The lower front cover of a robot's tower, seen by every patient.

- Datum: centre line and ground.
- A flat aluminium sheet behind it, 364 mm wide and starting at height 305, carries it.
- Lower edge at 295, over a light band.
- Above it sits a black cover with the same outline in plan: 410 mm wide at its rear edge, 32 deep, front edges rounded 21. Its lower edge is at 772.5 with corners rounded 24 about centres at ±183, 796.5, so that they run out just beyond its sides, and the seam must look even.
- The side covers start 34 behind the front.
- Two sensor hoods push through from behind at ±111, 560: 41.4 x 29.4 mm, corners 6.7.
- A sensor with round ends, 23.4 wide and 53.4 high, pushes through at 0, 532.
- Knocks from trolleys, daily disinfectant.
- 100 a year.

A smooth cover about half a metre high, at 100 a year, points to vacuum forming: the mould is cheap, and an injection mould this size wouldn't be repaid. I take 3 mm ABS, coloured through, so scratches show little.

Forming wants draft and round edges. The sides lean 3° over their 32 mm depth, and the front edges have the 21 mm radius of the cover above. The pan is formed 50 mm too long at the bottom and 40 at the top, then cut. Its rounded ends go to waste, and the section stays the same right up to both edges.

The top is routed to follow the upper cover with a 0.5 mm seam. At the sides it keeps two ears, up to 10 mm high, which fill most of the space under that cover's round corners. As drawn they stop too low for an even seam: they end at 782, but at the side, 205 from the centre line, the corner is at 796.5 - √(24² - 22²) = 786.9, so the seam opens to 4.9 mm. SHELL_EAR must go from 10 to 14; then the routed curve itself ends each ear, at 785.7, and the seam stays 0.5 mm across. The sharp tip that this leaves is blunted by hand. The windows are routed 42 x 30 and 54 x 24 mm, which leaves 0.3 mm round each sensor. The flat back is bonded to the sheet, so no screws show.

The model, in CadQuery:

```python
"""Front shell. x runs across from the centre line, y is the height over the ground, and z runs forward from the rear edge."""

import math
import cadquery as cq

WIDTH = 450
SKIN = 3
DRAFT = 3
TOWER_HALF = 205
TOWER_ROUND = 21
SHELL_DEPTH = 32
SHELL_Z = (295, 772)
HEAD_CORNER = 24
SHELL_EAR = 10
SEAM = 0.5
HOOD = (42, 30)
HOOD_AT = (111, 560)
SONAR = (54, 24)
SONAR_Z = 532


def pair(x, z):
    return [(-x, z), (x, z)]


def front_shell_body(inset=0):
    """The solid under a formed cover whose rim lies on z = 0; inset gives its inside."""
    half = TOWER_HALF - inset
    depth = SHELL_DEPTH - inset
    top = half - depth * math.tan(math.radians(DRAFT))
    return (
        cq.Workplane("XZ", origin=(0, SHELL_Z[0], 0))
        .polyline([(-half, 0), (half, 0), (top, depth), (-top, depth)])
        .close()
        .extrude(-(SHELL_Z[1] + SHELL_EAR - SHELL_Z[0]))
        .faces(">Z")
        .edges("|Y")
        .fillet(TOWER_ROUND - inset)
    )


def head_outline(grow=0):
    """The black cover above, from the front, with its round lower corners."""
    return (
        cq.Workplane("XY", origin=(0, SHELL_Z[1] + SEAM - grow, 0))
        .box(2 * (TOWER_HALF + 2 + grow), WIDTH, SHELL_DEPTH, centered=(True, False, False))
        .edges("|Z")
        .fillet(HEAD_CORNER + grow)
    )


hoods = (
    cq.Workplane("XY")
    .pushPoints(pair(*HOOD_AT))
    .box(*HOOD, SHELL_DEPTH, centered=(True, True, False))
    .edges("|Z")
    .fillet(7)
)
sonar = cq.Workplane("XY").center(0, SONAR_Z).slot2D(*SONAR, angle=90).extrude(SHELL_DEPTH)

shell = (
    front_shell_body()
    .cut(front_shell_body(SKIN))
    .cut(head_outline(SEAM))
    .cut(hoods)
    .cut(sonar)
)

result = shell
```
